When a cleaning robot reverses, a distance sensor on each side watches the floor behind it for stairs. This bracket mounts one sensor on the frame's flat, upright side sheet.

- Sensor: an M12 threaded barrel 50 mm long with two nuts, 17 mm across flats and 4 mm thick. It looks along its axis.
- The beam runs parallel to the side sheet, 22 mm off it, and points 45 degrees down to the rear. It starts about 490 mm above the floor.
- Two M5 threads in the sheet, 18 mm apart, lie on a line square to the beam, with the beam passing over their middle.
- 100 mm further along the beam it must leave through the middle of a cover window 42 × 14 mm.

The sensor is taught its distance after assembly. Left and right sheets mirror each other; 2,000 brackets a year, in damp air.

The side sheet's threads already set the 45 degrees, so the bracket itself can be a plain right angle. Being symmetrical, one piece serves both sides. It is 3 mm S235, laser-cut, folded and zinc-plated.

The upright has a 12.4 mm hole 22 mm above the foot's underside, which puts the beam in the window's middle. It is 34 mm wide and 33 mm high, enough to seat both nuts fully.

The foot runs back 30 mm under the barrel. Its 5.5 mm holes are 18 mm apart, so a hex key for the M5 screws passes beside the 12 mm barrel and the bracket comes off with its sensor.

Play in the holes can turn the bracket by up to 1.6 degrees, which moves the spot on the floor by about 27 mm. Teaching the sensor in place allows for the changed distance, so I add no locating pins.

The part in CadQuery (millimetres):

```python
"""Tail cliff bracket, drawn lying down: the side sheet's face is z = 0, z points out from it, and the beam runs along +y from the upright's front face at y = 0."""

import cadquery as cq

SIDES = (1, -1)
SHEET = 3
BEND_R = {3: 4, 4: 5, 6: 8, 8: 10}  # inside radius by thickness
CLEAR = {3: 3.4, 4: 4.5, 5: 5.5, 6: 6.6, 8: 9}  # ISO 273 medium
FLANGE, FLANGE_HOLE = 30, 19  # a folded edge, and its screws from the outer face
BRACKET_FEET = [(s * 9, -FLANGE_HOLE) for s in SIDES]
CLIFF_SEAT = 12.4
CLIFF_H = 22


def make_tail_cliff_bracket():
    half, top = 17, 11
    height = CLIFF_H + top
    bracket = (
        cq.Workplane("YZ")
        .polyline([
            (-FLANGE, 0),
            (0, 0),
            (0, height),
            (-SHEET, height),
            (-SHEET, SHEET),
            (-FLANGE, SHEET),
        ])
        .close()
        .extrude(half, both=True)
        .edges(cq.selectors.NearestToPointSelector((0, 0, 0)))
        .fillet(BEND_R[SHEET] + SHEET)
        .edges(cq.selectors.NearestToPointSelector((0, -SHEET, SHEET)))
        .fillet(BEND_R[SHEET])
        .edges("|Y and >Z")
        .fillet(5)
    )
    feet = cq.Workplane("XY").pushPoints(BRACKET_FEET).circle(CLEAR[5] / 2).extrude(SHEET)
    seat = cq.Workplane("XZ").center(0, CLIFF_H).circle(CLIFF_SEAT / 2).extrude(SHEET)
    return bracket.cut(feet).cut(seat)


result = make_tail_cliff_bracket()
```
